- Backbone of a robot's ball-shaped head: face, display and rear dome hang on it. 50 a year, indoors.
- Datum: head centre; right and up. The plate's back lies 19 ahead of it.
- Neck: 38 mm square post with M4 threads at ±8, and at -143, -103 and 107 up. The head's height must be adjustable by 3 mm each way.
- Display: four M4 standoffs on a 75 mm square, screwed from behind.
- Face: four M3 standoffs on radius 146, at 45°.
- Dome: four lugs with M4 screws on radius 166, at 45°; each has a 4.7 mm peg on radius 157.
- Ball's inside: radius 192 here. Ear lights need everything beyond 155 to each side.
- Leads cross from back to front and to both ears.
- Load: head of 3.5 kg, a 100 N pull.

All interfaces lie in one plane, so a flat laser-cut disc does the job without a bend. It has a radius of 180, which leaves 12 mm inside the ball, and is cut off at 150 each side for the ears.

I take 2.28 mm aluminium. It holds self-clinching M3 nuts for the face's standoffs, so these screw in from the front alone. The six neck holes are upright slots, 11 × 4.5. They let the head move 3.5 mm up or down before it is tightened, to set its gap to the neck. The 75 mm square straddles the post, so the display's screws stay within reach.

Two holes of 76 mm and four of 60 pass the leads and save weight. Peg holes of 5 mm beside the lug screws keep each lug from turning.

The model, in FreeCAD:

```python
"""Head plate. x runs right and y up from the head's centre; z = 0 is the plate's front face, and z runs to the rear."""

import math
import FreeCAD as App
import Part
from FreeCAD import Vector

SHEET = 2.28
CLEAR = {3: 3.4, 4: 4.5, 5: 5.5, 6: 6.6, 8: 9}
CLINCH = {3: (4.2, 6.3, 1.5), 4: (5.4, 7.9, 2), 5: (6.4, 8.7, 2)}  # self-clinching nuts: shank, body, high
PEG_HOLE = 5
PEG_OFF = 9
POST_SCREWS = 16
POST_SCREW_Z = (1150, 1190, 1400)
POST_SLOT = 11
HEAD_Z = 1293
FACE_SCREW_R = 146
HEAD_PLATE_R = 180
LUG_R = 166
FACE_VESA = 75
SIDES = (1, -1)


def sin(angle):
    return math.sin(math.radians(angle))


def cos(angle):
    return math.cos(math.radians(angle))


def grid(across, along, x=0, y=0):
    return [(x + i * across / 2, y + j * along / 2) for j in SIDES for i in SIDES]


def ring(radius, count, start=0):
    return [(radius * cos(start + k * 360 / count), radius * sin(start + k * 360 / count)) for k in range(count)]


def rounded(wide, high, radius, at=(0, 0)):
    x, y = at
    box = Part.makeBox(wide, high, SHEET + 2, Vector(x - wide / 2, y - high / 2, -1))
    upright = [e for e in box.Edges if e.BoundBox.ZLength > SHEET]
    return box.makeFillet(radius, upright)


def discs(points, d):
    return [Part.makeCylinder(d / 2, SHEET + 2, Vector(x, y, -1)) for x, y in points]


def slot(x, y, length, d):
    """An upright slot through the sheet, by its overall length."""
    r = d / 2
    h = length / 2 - r
    a, b = Vector(x + r, y - h, -1), Vector(x + r, y + h, -1)
    c, e = Vector(x - r, y + h, -1), Vector(x - r, y - h, -1)
    wire = Part.Wire([
        Part.LineSegment(a, b).toShape(),
        Part.Arc(b, Vector(x, y + h + r, -1), c).toShape(),
        Part.LineSegment(c, e).toShape(),
        Part.Arc(e, Vector(x, y - h - r, -1), a).toShape(),
    ])
    return Part.Face(wire).extrude(Vector(0, 0, SHEET + 2))


def seats(points, d):
    """Holes through a sheet that are drilled, not cut: for self-clinching fasteners, or too small for the laser."""
    return discs(points, d)


def head_screws():
    """From the head's centre."""
    return [(side * POST_SCREWS / 2, z - HEAD_Z) for z in POST_SCREW_Z for side in SIDES]


def head_plate_bores():
    return seats(ring(FACE_SCREW_R, 4, 45), CLINCH[3][0])


plate = Part.makeCylinder(HEAD_PLATE_R, SHEET)
for side in SIDES:
    plate = plate.cut(rounded(100, 200, 10, (side * (HEAD_PLATE_R + 20), 0)))  # clears an ear

holes = discs([(side * 90, 0) for side in SIDES], 76)
holes += discs(grid(116, 220), 60)
holes += [slot(x, y, POST_SLOT, CLEAR[4]) for x, y in head_screws()]  # the head is set to the neck in these slots
holes += discs(ring(LUG_R, 4, 45) + grid(FACE_VESA, FACE_VESA), CLEAR[4])
holes += discs(ring(LUG_R - PEG_OFF, 4, 45), PEG_HOLE)
holes += head_plate_bores()
plate = plate.cut(holes)

result = plate.removeSplitter()
Part.show(result)
```
